The hollow rod of a welding actuator needs an end piece that carries the electrode arm and lets grease in. Datum: the rod tube's front face.

- Tube: 38.08 mm diameter with two flats 34 mm apart; thread M30 x 1.5, 24 mm deep, then a 28 mm bore.
- Inside it, a sleeve 25 mm outside and 23 mm bore ends 32.5 mm behind the datum. Grease must go outside this sleeve and stay out of it; seal by a 19 x 2 O-ring.
- Arm: male M20 x 1.5 stud, 25.4 mm deep, its seat 17 mm ahead of the datum.
- A straight M6 grease nipple, 10.5 mm high, reached with the stud out.
- Wiper and scraper, made to the tube's section, are renewed over this end.
- Thrust up to 17.8 kN either way; water, spatter.
- Quantity: 600 a year.

With water and spatter on bare threads, I turn it from 303 stainless, which also machines well.

The head is 17 mm long and has the tube's own section, flats included. A spanner grips it, and the seals slide over without a step. Its shoulder is faced to suit, so the flats line up when it is tight.

The nipple sits 37 mm down the stud's hole. Its top is then 26.5 mm deep, just clear of a 25.4 mm stud. Below it, a 2.5 mm cross hole leads out ahead of the sleeve's end, into the gap between sleeve and tube. A 22.6 mm spigot with the O-ring closes the sleeve.

The weakest section is the thread relief, 27.8 mm outside with the M20 hole through it: 293 mm². Opening the gun at 17.8 kN puts 61 MPa on it.

CAD program (CadQuery, mm):

```python
"""Round rod end."""

import math
import cadquery as cq

PITCH = {3: 0.5, 4: 0.7, 5: 0.8, 6: 1, 8: 1.25, 12: 1}
FINE = 1.5  # pitch of all large threads
SEAL_W = 2.7
ROD_D = 38.08
ROUND_AF = 34  # two flats on the rod take the drive's torque as a couple
ROD_LEAD = 0.8  # lead-in round the front end
RELIEF_L = 3
GREASE_D = 2.5
SLEEVE_D = 25
SLEEVE_WALL = 1
ROUND_END_L = 17
END_THREAD, END_THREAD_L = 30, 22  # into the tube, with thread lock
TOOL_THREAD, TOOL_THREAD_L = 20, 25.4  # M20 x 1.5 for the gun's electrode arm
NIPPLE_DEEP, NIPPLE_THREAD, NIPPLE_THREAD_L, CROSS_HOLE_DEEP = 37, 6, 7, 46.3
END_SHOULDER, END_L = 49, 57
END_SEAL_ROOT, END_SEAL_FROM = 19.8, 51.5  # groove for an O-ring 19 x 2


def turned(steps):
    """A turned piece, down from z = 0, from (diameter, depth) corners."""
    points = [(d / 2, -deep) for d, deep in steps]
    return cq.Workplane("XZ").polyline(points).close().revolve(360, (0, 0, 0), (0, 1, 0))


def flat_cutter(across, start, end):
    """What is milled off for the flat toward +y, with the lead-in at its end."""
    y, out = across / 2, ROD_D
    return (
        cq.Workplane("YZ")
        .polyline([(y, start), (out, start), (out, end), (y - ROD_LEAD, end), (y, end - ROD_LEAD)])
        .close()
        .extrude(ROD_D / 2, both=True)
    )


END_SPIGOT_D, END_RELIEF_D, GREASE_WAY_DEEP = SLEEVE_D - 2 * SLEEVE_WALL - 0.4, END_THREAD - 2.2, CROSS_HOLE_DEEP + 2


def rod_end_blank(length):
    """Its front face is z = 0. Grease goes from the nipple through the cross hole to the outside of the sleeve."""
    thread_to = length + END_THREAD_L
    steps = [(0, 0), (ROD_D - 2 * ROD_LEAD, 0), (ROD_D, ROD_LEAD), (ROD_D, length), (END_RELIEF_D, length), (END_RELIEF_D, length + RELIEF_L), (END_THREAD, length + RELIEF_L),
             (END_THREAD, thread_to - 1.2), (END_THREAD - 2.4, thread_to), (SLEEVE_D, thread_to), (SLEEVE_D, END_SHOULDER), (END_SPIGOT_D, END_SHOULDER),
             (END_SPIGOT_D, END_SEAL_FROM), (END_SEAL_ROOT, END_SEAL_FROM), (END_SEAL_ROOT, END_SEAL_FROM + SEAL_W), (END_SPIGOT_D, END_SEAL_FROM + SEAL_W),
             (END_SPIGOT_D, END_L - 1), (END_SPIGOT_D - 1, END_L), (0, END_L)]

    # the stepped bore ends in the drill's point
    tool_core = TOOL_THREAD - FINE
    grease_way = NIPPLE_THREAD - PITCH[NIPPLE_THREAD]
    nipple_to = NIPPLE_DEEP + NIPPLE_THREAD_L
    point = grease_way / 2 / math.tan(math.radians(70))
    bore = [(0, 0), (TOOL_THREAD, 0), (TOOL_THREAD, TOOL_THREAD_L), (tool_core, TOOL_THREAD_L), (tool_core, NIPPLE_DEEP),
            (NIPPLE_THREAD, NIPPLE_DEEP), (NIPPLE_THREAD, nipple_to), (grease_way, nipple_to),
            (grease_way, GREASE_WAY_DEEP), (0, GREASE_WAY_DEEP + point)]

    # toward +y only
    cross_hole = cq.Workplane("XZ", origin=(0, 0, -CROSS_HOLE_DEEP)).circle(GREASE_D / 2).extrude(-SLEEVE_D)
    return turned(steps).cut(turned(bore)).cut(cross_hole)


length = ROUND_END_L
across = ROUND_AF

flat = flat_cutter(across, -length - RELIEF_L, 0)

result = rod_end_blank(length).cut(flat).cut(flat.mirror("XZ"))
```
